A network camera watches a robot's work from on top of the arm's elbow. It needs a mount between the elbow housing and the camera's foot. Positions run backward from the front housing screw; heights are from the housing's pad.

- Pad: flat, 46 mm wide, from −14 to 45 mm. Two M5 threads on its centre line, at 0 and 31 mm.
- Camera foot: a block 44 mm wide, from −34 to 71 mm, its underside 10 mm up.
- Foot threads: three M5 in each side, at −17, 19 and 54 mm, 24 mm up.
- The camera's wider body begins 57 mm up.
- Camera: 0.53 kg, axis 88 mm up, shaken at up to 5 g.
- The camera must come off without disturbing the mount.
- 200 a year.

The foot has its threads in both sides, so a U that grips it from left and right is the direct answer. I fold it from 1.9 mm DC01: one blank, two bends.

The inside width is 44.4 mm, 0.4 mm more than the foot. At the foot's own 44 mm there would be no play, and a U folded a few tenths narrow wouldn't let the camera drop in. The side screws draw each leg in by 0.2 mm. The length is 105 mm, the foot's own, which takes in all three screws a side. The legs rise 54 mm and stop 3 mm under the camera's body. Two 5.5 mm holes in the floor fit the pad. An M5 cap head there ends about 7 mm up, so it clears the foot's underside at 10 mm. The mount goes on first, then the camera drops in and is screwed from the sides, and it comes off the same way.

A sideways shake is 0.53 × 5 × 9.81 = 26 N at 88 mm, or 2.3 N m. Over the 59 mm pad, less the two holes, that puts about 80 MPa in the floor, which mild sheet bears.

The part in CadQuery (millimetres):

```python
"""Camera bracket. X runs backward, with the front housing screw at x = -172, y = 0; the housing's pad is at z = 290."""

import cadquery as cq

CLEAR = {3: 3.4, 4: 4.5, 5: 5.5, 6: 6.6, 8: 9, 10: 11, 16: 18}  # ISO 273
SHEET = 1.9
CAMERA_SEAT = 290
CAMERA_PAD_BOLTS = [(-172, 0), (-141, 0)]
CAMERA_FOOT, CAMERA_FOOT_HALF, CAMERA_BOLTS = (-206, -101), 22, [(-189, 314), (-153, 314), (-118, 314)]
CAMERA_BRACKET_HALF = CAMERA_FOOT_HALF + 0.2  # inside; the play lets the camera drop in, and its screws draw the legs to the foot
CAMERA_BRACKET_TOP = 344


def trough(half, floor, radius):
    """A block as long as the camera's foot, with its lower long edges rounded."""
    start, end = CAMERA_FOOT
    return (
        cq.Workplane("XY", origin=(start, 0, floor))
        .box(end - start, 2 * half, CAMERA_BRACKET_TOP - floor, centered=(False, True, False))
        .edges("|X and <Z")
        .fillet(radius)
    )


# Sheet bent with an inside radius of one thickness
piece = trough(CAMERA_BRACKET_HALF + SHEET, CAMERA_SEAT, 2 * SHEET).cut(
    trough(CAMERA_BRACKET_HALF, CAMERA_SEAT + SHEET, SHEET)
)

foot_screws = (
    cq.Workplane("XY", origin=(0, 0, CAMERA_SEAT))
    .pushPoints(CAMERA_PAD_BOLTS)
    .circle(CLEAR[5] / 2)
    .extrude(SHEET)
)
camera_screws = (
    cq.Workplane("XZ")
    .pushPoints(CAMERA_BOLTS)
    .circle(CLEAR[5] / 2)
    .extrude(CAMERA_BRACKET_HALF + SHEET, both=True)
)

result = piece.cut(foot_screws).cut(camera_screws)
```
